Two antennas stick out behind a drone's decks and are hit in most crashes; this part holds both. The datum is the lower deck's top face, midway between two posts that are 23 mm apart, 5.5 mm thick at their ends and 30 mm long up to the upper deck. The video antenna's socket has a 6.35 mm barrel and a flange 16 by 5.7 mm with two M2 threads 12.2 mm apart. It points up and back at 45 degrees, and leaves the part 9.3 mm aft and 25.8 mm up. A 2.4 mm thick receiver antenna lies crosswise 24.5 mm aft and 4.5 mm up; its feed in the middle is 15.5 mm wide, and it should change without tools. A notch in the upper deck, 15.8 mm wide, lets the part rise through. The year's need is 5,000.

A stiff bracket would pass a blow on to the sockets, so this one is moulded in TPU, which bends and comes back. Its sleeves run the full 30 mm between the decks and can't slide. Their 5.3 mm bores stretch over the posts.

Behind them a turret, 13.4 mm wide at its foot and tapered by 1 degree, passes the deck's notch with 1.7 mm a side. Its top slopes at 45 degrees and is 3 mm thick. The flange lies under that wall, and two screws from outside pull it up, so unscrewing an antenna doesn't turn the socket. The three holes there are drilled after moulding, as they lie across the mould's pull. The upper screw's hole slants down toward the turret's front face. With the foot of that face 2.2 mm aft of the posts' middle, the hole would break out through it by 0.3 mm, so it stands only 0.7 mm aft, which leaves 1.1 mm of wall there. The cross wall between the sleeves and the pocket's front edge lie forward with it, so the pocket stays open in front.

Two prongs carry the receiver antenna. Each has a 2.4 mm seat under a 1.8 mm slit, so the antenna snaps in from above. The blocks stand about 16 mm apart and centre the 15.5 mm feed. The pocket under the turret is open below and in front for the cable; its walls lean 3 degrees where the mould's halves shut on each other.

The model, in build123d:

```python
"""Tail holder. Drawn where it stands on the drone: +y is aft, +z is up, and the brief's datum lies at (0, 111, 15). Sleeves on the tail standoffs, a turret for the antenna's socket, two prongs for the dipole."""

import math
from build123d import *

FOOT_H = 2
BRACE_T = 3
ARM_T = 7
MIDDLE_T = 3
STANDOFF_L = 30
STANDOFF_D = 5.5
Z_ARM = FOOT_H + BRACE_T
Z_MIDDLE = Z_ARM + ARM_T
Z_DECK = Z_MIDDLE + MIDDLE_T
Z_TOP = Z_DECK + STANDOFF_L
M2_CLEAR = 2.2
TAIL_POST = (11.5, 111)
DRAFT = 1
HOLDER_D = 9.4
GRIP = 0.1
TURRET_W, TURRET_BACK, TURRET_TOP = 13.4, 127, 47
POCKET_W, POCKET_BACK, SHUT_OFF = 10, 125.2, 3  # the pocket's walls lean so far, since the mould's halves shut on each other in its openings
TAIL_WALL, PRONG_X, PRONG_W, PRONG_H, PRONG_END = 2.5, 10.5, 4.5, 6, 144.5
DIPOLE_Y = 135.5
DIPOLE_Z = 19.5
DIPOLE_ROOT_D = 2.4
SNAP_BLOCK_H, SNAP_SLIT = 7.5, 1.8
SMA_AT = (0, 120.3, 40.8)
SMA_LEAN = 45
SMA_WALL = 3
SMA_HOLE_D = 6.5
SMA_SCREWS = 12.2
TURRET_FORWARD = 1.5  # the turret's front is brought so far forward, to leave 1.1 of wall at the upper screw's hole


def both(x, y):
    return [(-x, y), (x, y)]


def mirrored(half):
    """The whole of an outline that is symmetric about x = 0."""
    return half + [(-x, *rest) for x, *rest in reversed(half) if x]


SMA_PLACE = Location(SMA_AT, (-SMA_LEAN, 0, 0))
SMA_HOLES = [(0, -SMA_SCREWS / 2), (0, SMA_SCREWS / 2)]


def tail_pocket():
    """The hollow of the antenna's turret, open below and in front; the socket's flange lies against its roof."""
    front, back, roof = TAIL_POST[1] - TURRET_FORWARD, POCKET_BACK, SMA_AT[1] + SMA_AT[2] - SMA_WALL * math.sqrt(2)
    with BuildPart() as pocket:
        with BuildSketch(Plane.XY.offset(Z_DECK)):
            with Locations((0, (front + back) / 2)):
                Rectangle(POCKET_W, back - front)
        extrude(amount=TURRET_TOP - TAIL_WALL - Z_DECK, taper=SHUT_OFF)
        split(bisect_by=Plane((0, roof, 0), z_dir=(0, 1, 1)), keep=Keep.BOTTOM)
        with BuildSketch(Plane.XY.offset(Z_DECK)):  # way for the dipole's cable
            with Locations((0, TURRET_BACK - 1)):
                Rectangle(3, 3 * TAIL_WALL)
        extrude(amount=PRONG_H, taper=SHUT_OFF)
    return pocket.part


def tail_side_cores(side):
    """What the mould's side slide forms: the recess in a sleeve, the slit seat that the dipole snaps into, and a hole for a tie."""
    x, y = TAIL_POST
    with BuildPart() as cores:
        with BuildSketch(Plane.YZ.offset(side * (x + STANDOFF_D / 2 + 0.8))):
            with Locations((y - 1.2, Z_DECK + STANDOFF_L / 2 + 1)):
                RectangleRounded(5.6, 22, 2)
        extrude(amount=side * 5)
        with BuildSketch(Plane.YZ.offset(side * (PRONG_X - PRONG_W))):
            with Locations((DIPOLE_Y, DIPOLE_Z)):
                Circle(DIPOLE_ROOT_D / 2)
                mouth = Z_DECK + SNAP_BLOCK_H - DIPOLE_Z
                Polygon(*mirrored([(SNAP_SLIT / 2, 0), (SNAP_SLIT / 2, mouth - 1.2), (DIPOLE_ROOT_D / 2 + 0.3, mouth)]), align=None)
            with Locations((PRONG_END - 3.5, DIPOLE_Z - 1)):
                Circle(1)
        extrude(amount=side * 14)
    return cores.part


x, y = TAIL_POST
wall = y + HOLDER_D / 2 - TAIL_WALL - TURRET_FORWARD
with BuildPart() as holder:
    with BuildSketch(Plane.XY.offset(Z_DECK)):
        with Locations((0, (wall + TURRET_BACK) / 2)):
            Rectangle(TURRET_W, TURRET_BACK - wall)
    extrude(amount=TURRET_TOP - Z_DECK, taper=DRAFT)
    split(bisect_by=Plane(SMA_PLACE), keep=Keep.BOTTOM)
    with BuildSketch(Plane.XY.offset(Z_DECK)):
        with Locations((0, wall + 1)):
            Rectangle(2 * x, TAIL_WALL + 0.5)
    extrude(amount=STANDOFF_L - 1, taper=DRAFT)
    with BuildSketch(Plane.XY.offset(Z_DECK)):
        with Locations(*both(x, y - 1)):
            SlotCenterToCenter(2, HOLDER_D, rotation=90)
    extrude(amount=STANDOFF_L, taper=DRAFT)
    for start, end, width, height in ((y + 1, PRONG_END, PRONG_W, PRONG_H), (DIPOLE_Y - 3.5, PRONG_END - 1.5, PRONG_W + 0.6, SNAP_BLOCK_H)):
        with BuildSketch(Plane.XY.offset(Z_DECK)):
            with Locations(*both(PRONG_X, (start + end) / 2)):
                RectangleRounded(width, end - start, 1)
        extrude(amount=height, taper=DRAFT)
    add([tail_pocket(), tail_side_cores(-1), tail_side_cores(1)], mode=Mode.SUBTRACT)
    with Locations(SMA_PLACE):
        Hole(SMA_HOLE_D / 2, SMA_WALL + 1)
        with Locations(*SMA_HOLES):
            Hole(M2_CLEAR / 2, SMA_WALL + 1)
    with Locations(*both(x, y)):
        Hole(STANDOFF_D / 2 - GRIP, 2 * Z_TOP)

result = holder.part
```
